Fender rollers keep a boat's sides off concrete quays. Each turns on a vertical pin held by two of these supports, one above and one below; with four rollers a boat we need 160 supports a year.

From the pin's axis:
- the boat's side, a 3 mm aluminium plate, has its outer face 97 inboard;
- the roller is 160 in diameter, and its rim must touch the quay first;
- the pin is 19.9 in diameter;
- behind the side plate stands a frame, 48 to one side of the axis at some rollers and 87 to the other side at the rest; it ends 13 above the lower supports.

A touch at 0.3 m/s puts about 5 kN on a roller, straight inboard, so 2.5 kN on each support. It is welded to the side, and lives in rain and spray.

The 3 mm side can't take 2.5 kN at a point; the frame behind it can. So the root is 220 mm long, 110 mm each way from the axis. Above each roller it crosses the frame, whether that stands 48 or 87 mm off. But the load comes in beside the frame, so the skin at the root's far end still takes a share: about 2.5 x 87 / (87 + 110) = 1.1 kN with the frame 87 mm off, and 0.8 kN with it 48 mm off. Below, the frame ends 13 mm short, so the long root has to spread the whole load into the skin. A test must prove the skin at both the upper and the lower supports. One shape serves all eight places.

From the root the plate tapers to 64 mm at its outer end, which lies 28 mm beyond the axis. The roller's rim is at 80 mm, so it leads by 52 mm. The two outer corners have a 30 mm radius, so that ropes slide off.

It is 6 mm 5052-H32, laser cut flat, with no folds. Under the pin 2.5 kN / (20 x 6) gives 21 MPa. The load runs in the plane of the plate, where it is stiff.

The hole is 20.4 mm: 0.5 mm of play lets the pin drop through two supports that have moved a little in welding.

The part in CadQuery (millimetres):

```python
"""Roller fork."""

import cadquery as cq

SKIN = 3
BRACKET = 6
SIDE_X = 1180
ROLLER_X = 1280
ROLLER_PIN_D = 20

FORK_OUT, FORK_BASE = ROLLER_X - SIDE_X - SKIN, 110

result = (
    cq.Workplane("XY")
    .polyline([(-FORK_OUT, -FORK_BASE), (28, -32), (28, 32), (-FORK_OUT, FORK_BASE)])
    .close()
    .extrude(BRACKET)
    .edges("|Z")
    .edges(">X")
    .fillet(30)
    .faces(">Z")
    .workplane(origin=(0, 0, 0))
    .hole(ROLLER_PIN_D + 0.4)
)
```
